- Forms the long hub of a swinging rocker that carries two track rollers.
- Datum: the middle plane of the chassis beam. The rocker's plate, to which the part is fixed, has its inner face at 61 mm. The part's free end must be at 19 mm.
- A flanged bush is pressed into the free end: body 20 mm in diameter and 16 mm long, flange 26 mm. A second bush sits in the plate, centred at 68 mm, and reaches 1 mm into this part. Both must line up on one pin.
- The rollers turn 28 mm from the pivot's axis at the nearest.
- The rollers' load is 730 N, acting 39 mm from the datum, and three times that in a knock. Sliding adds 510 N sideways, 117 mm below the pivot.
- The rocker swings 10 degrees each way, in mud. The finger that stops it is welded to the underside of this part, from 19 to 29 mm.
- 400 a year.

Alignment of the two bushes decides how this is made. The sleeve is turned from S355 with its bore left small and then welded to the plate, and the stop finger to the sleeve. Only then is it reamed to 20 mm, in one pass through sleeve and plate, so weld distortion is cut away.

The outside is 26 mm, the size of the bush's flange, which is then backed to its edge. That leaves a 3 mm wall and stays well inside the 28 mm radius of free room.

The bushes are centred at 27 and 68 mm. A sideways push toward the beam is worst: the inner bush takes (730 × 29 + 510 × 117) / 41 = 1,972 N. At the plate, 34 mm further out, this bends the sleeve by 67 N m. The lead-in opens the bore to 21 mm there, which leaves 991 mm³. That makes 68 MPa, against 53 MPa in an upward knock.

The length is 42 mm, from 19 to 61. A 0.5 mm lead-in at each mouth helps the bushes start straight.

The part in CadQuery (millimetres):

```python
"""Rocker sleeve. z = 0 is the free end, 19 mm from the beam's middle plane, and +Z points to the plate."""

import cadquery as cq

LEAD_IN = 0.5
ROCKER_FROM = 61
SLEEVE_D, SLEEVE_FROM = 26, 19
BUSH_D = 20


def sleeve_profile(bore, outside, length, lead=LEAD_IN):
    """A tube with a lead-in at both mouths."""
    return [(bore + 2 * lead, 0), (outside, 0), (outside, length), (bore + 2 * lead, length), (bore, length - lead), (bore, lead)]


profile = sleeve_profile(BUSH_D, SLEEVE_D, ROCKER_FROM - SLEEVE_FROM)

body = (
    cq.Workplane("XZ")
    .polyline([(d / 2, z) for d, z in profile])
    .close()
    .revolve(360, (0, 0, 0), (0, 1, 0))
)

result = body
```
